A tethered robot of about 67 kg needs a point at its stern that takes the pull of its control cable and of a tow rope.

- The pull comes through a bought M8 eye bolt with a 13 mm shank and a base 20 mm across. It is rated at 140 kg, so allow 1.4 kN straight astern.
- The part sits on the rear face of a steel cross tube, 25 mm square with a 1.5 mm wall, centred on its height.
- The hull's rear plate ends 28.5 mm above the tube's centre line. Its outer face lies 13 mm behind the tube's rear face, and the eye's base must stand clear behind that.
- Rain and road dirt.
- Five a year.

A 1.5 mm tube wall has room for little more than one turn of an M8 thread, so the thread needs a body of its own. I saw it from 20 mm round S355 bar, which matches the eye's base and welds to the frame's steel.

It is 16 mm long. That takes the whole 13 mm shank and puts the eye's base 3 mm behind the hull's rear plate. The M8 thread goes right through, which is simpler to tap than a blind hole, and the tube's wall closes its far end.

A weld with a 2 mm throat round the foot has about 63 × 2 = 126 mm², so the straight pull loads it with 11 MPa. The boss is painted together with the frame.

CAD program (build123d, mm):

```python
"""Tow boss."""

from functools import cache
from build123d import *

TOW_BOSS = (20, 16)
HOME = Location()
HIGH = (Align.CENTER, Align.CENTER, Align.MAX)
CUT = Mode.SUBTRACT


def bores(d, places, depth=400):
    """Holes in the piece being built, from each place down its z."""
    with Locations(*places):
        Cylinder(d / 2, depth, align=HIGH, mode=CUT)


@cache
def make_tow_boss():
    """Welded to the last cross tube, it takes the eye for the tether's grip and for a tow rope.
    z points astern: the eye's base lies on z = 0, the tube's rear face on z = -16."""
    with BuildPart() as boss:
        Cylinder(TOW_BOSS[0] / 2, TOW_BOSS[1], align=HIGH)
        bores(8, [HOME])
    return boss.part


result = make_tow_boss()
```
